The stator of a small three-phase motor has 24 slots, each holding 200 turns of 0.335 mm enamelled wire. This part closes the mouth of one slot, so that the wires stay in and can't touch the core.

- Radii are from the motor's axis. The mouth is 1.8 mm wide and runs from radius 23 to 24 mm. The rotor turns at radius 22.7 mm.
- A slot liner covers both flanks from radius 24 mm outward. Its inner faces are 3.3 mm apart there and open at 15°.
- The core is 45 mm long. The liner stands out 2.5 mm at each end, and the end turns begin 3 mm from the core.
- Each phase sees 266 V.
- The part goes in with the coil, is dipped in varnish and baked. It should take little room from the wire.
- 144,000 are needed a year.

A flat strip over the mouth would only butt against the liner's edges, and a 0.335 mm wire could work into that joint. I fold the strip to a U instead. Its legs lie 3 mm along the liner's inner faces, and the wires press them outward, which closes the joint.

The material is 0.25 mm polyester film. It insulates, holds a hot fold, and its two legs take only 0.5 mm of the slot's width. At 144,000 a year, a steel-rule die cuts the blanks, about 11 × 50 mm, and each is folded hot.

The legs open at the liner's 15°, to 4.45 mm across their tips, so they lie flat on it. The round nose dips 0.2 mm into the mouth and stays 1.1 mm from the rotor.

The length is 45 + 2 × 2.5 = 50 mm. It then ends level with the liner and stops 0.5 mm short of the end turns.

The model, in CadQuery:

```python
"""Slot wedge."""

from math import cos, radians, sin, tan
import cadquery as cq

STACK_H = 45
SLOTS = 24
TOOTH_W = 2.5
FILM_T, CUFF = 0.25, 2.5  # thickness of liner and wedge, and how far both stand out of the core at each end
WEDGE_CENTRE, WEDGE_TIP = 25.65, 28.4  # the U-shaped wedge's legs lie 3 mm along the liner's


def slot_radius(x, count=SLOTS, tooth=TOOTH_W):
    """The radius of the circle at x that touches both flanks of a slot between parallel teeth."""
    return x * sin(radians(180 / count)) - tooth / 2


def lined(films):
    """The room in a stator slot within so many films, from the wedge's round back to its tip."""
    half = radians(180 / SLOTS)
    tooth = TOOTH_W + 2 * films * FILM_T
    radius = slot_radius(WEDGE_CENTRE, SLOTS, tooth)
    x, y = WEDGE_CENTRE - radius * sin(half), radius * cos(half)
    tip_y = y + (WEDGE_TIP - x) * tan(half)
    return (
        cq.Workplane("XY")
        .moveTo(WEDGE_TIP, tip_y)
        .lineTo(x, y)
        .threePointArc((WEDGE_CENTRE - radius, 0), (x, -y))
        .lineTo(WEDGE_TIP, -tip_y)
        .close()
        .extrude(STACK_H + 2 * CUFF)
    )


wedge = lined(1).cut(lined(2))

result = wedge
```
